This housing holds the motor of a robot joint and clamps between the gear and the arm's shell. Each arm has two, so 800 a year. Zero is the face under the gear; plus is toward the gear.

- Gear: 110 mm outside, 96 mm locating bore 2.5 mm deep, twelve M4 screws on a 102 mm circle, the first at 15°. Inside it, 61 mm across is free up to +22.
- Shell: its shoulder is at −4, with the threads for those screws and a 3 mm dowel at 0° on the same circle. Behind is a 92 mm bore, which must be watertight.
- Stator: 80 mm diameter, from −8 to −42; its windings stand out 4 mm at each end, 76.5 mm across.
- Shaft: a 25 × 37 × 7 bearing from −1 to +6, and a 30 × 37 × 4 grease seal from +7 to +11.
- Brake plate: against the rear at −49, with an 80 mm spigot 2.5 mm long and three M3 screws on an 86 mm circle at 30°, 150° and 270°.

Peak gear torque is 204 N m.

Stator, bearing and gear must share one axis, or the motor's air gap and the gear run out of true. All the seats are round, so I turn the housing from 6061 bar, which also leads the motor's heat to the shell.

A 4 mm flange lies between gear and shell. The gear's screws pass through it, so peak torque goes straight to the shell at 204 / (0.051 × 12) = 333 N a screw. A rim 1.5 mm high centres the gear; a reamed hole takes the dowel.

Behind the flange a 91.96 mm pilot with an O-ring groove fits the shell. Further back the body drops to 91 mm and slides in freely, leaving 5.5 mm of wall round the stator. The stator is bonded in against a step at −8, where the bore narrows to 77.6 mm and still clears the windings.

A partition carries a hollow nose, 40.6 mm outside, that reaches into the gear. One 37 mm bore in it takes both bearing and seal.

CAD program (CadQuery, mm):

```python
"""Motor housing 25."""

import cadquery as cq

SLIP = 0.04  # comes off a spigot or running pin
LEAD_IN = 0.5
BREAK = 0.3
GROOVE_DEPTH = 1.15
GROOVE_W = 2
PITCH = {3: 0.5}
CLEARANCE = {4: 4.5}
BEARING_D, BEARING_LIP = 37, 34  # 6805
HOUSING_GROOVE = -10
FRONT_BEARING, NOSE_D, NOSE_TOP, PARTITION = -1, 40.6, 11, -3
STATOR_TOP, END_TURNS = -8, 4
GEAR_PILOT = 1.5
BRAKE_ANGLE = 30
CLOCK_PIN = 3

d = 110  # over the crossed-roller bearing
ring_pcd = 102
screw = 4
stator_d = 80
stack = 34
seat_t = 4  # flange of the motor housing

body_d = stator_d + 12
brake_pcd = stator_d + 6
rear_z = STATOR_TOP - stack - END_TURNS - 3

pilot, body, brim, seat = (body_d - SLIP) / 2, body_d / 2 - 0.5, (d - 14 - SLIP) / 2, (BEARING_D + 0.03) / 2
outline = [
    (seat, NOSE_TOP), (NOSE_D / 2, NOSE_TOP), (NOSE_D / 2, GEAR_PILOT), (brim, GEAR_PILOT), (brim, 0),
    (d / 2, 0), (d / 2, -seat_t), (pilot, -seat_t), (pilot, -14), (body, -16), (body, rear_z),
    (stator_d / 2, rear_z), (stator_d / 2, STATOR_TOP), (stator_d / 2 - 1.2, STATOR_TOP), (stator_d / 2 - 1.2, PARTITION),
    (BEARING_LIP / 2, PARTITION), (BEARING_LIP / 2, FRONT_BEARING), (seat, FRONT_BEARING),
]

housing = cq.Workplane("XZ").polyline(outline).close().revolve(360, (0, 0, 0), (0, 1, 0))

# broken edges: nose, flange, gear pilot, rear rim and the stator's lead-in
housing = housing.faces(">Z").edges().chamfer(BREAK)
housing = housing.edges(cq.selectors.RadiusNthSelector(-1)).chamfer(BREAK)
housing = (
    housing.edges("%CIRCLE")
    .filter(lambda e: abs(e.radius() - brim) < 0.001 and e.Center().z > GEAR_PILOT / 2)
    .chamfer(BREAK)
)
housing = housing.faces("<Z").edges(cq.selectors.RadiusNthSelector(-1)).chamfer(BREAK)
housing = housing.faces("<Z").edges(cq.selectors.RadiusNthSelector(0)).chamfer(LEAD_IN)

# The O-ring's groove
groove = (
    cq.Workplane("XY", origin=(0, 0, HOUSING_GROOVE - GROOVE_W / 2))
    .circle((body_d + 1) / 2)
    .circle(body_d / 2 - GROOVE_DEPTH)
    .extrude(GROOVE_W)
)

ring_screws = (
    cq.Workplane("XY")
    .polarArray(ring_pcd / 2, 15, 360, 12)
    .circle(CLEARANCE[screw] / 2)
    .extrude(-seat_t)
)
clock_pin = cq.Workplane("XY").center(ring_pcd / 2, 0).circle((CLOCK_PIN + 0.02) / 2).extrude(-seat_t)

# M3 threads for the brake, each with its tapping drill running on
brake_places = cq.Workplane("XY", origin=(0, 0, rear_z)).polarArray(brake_pcd / 2, BRAKE_ANGLE, 360, 3)
brake_threads = brake_places.circle(3 / 2).extrude(7.5)
brake_drills = brake_places.circle((3 - PITCH[3]) / 2).extrude(7.5 + 2 * PITCH[3])

result = (
    housing.cut(groove)
    .cut(ring_screws)
    .cut(clock_pin)
    .cut(brake_threads)
    .cut(brake_drills)
)
```
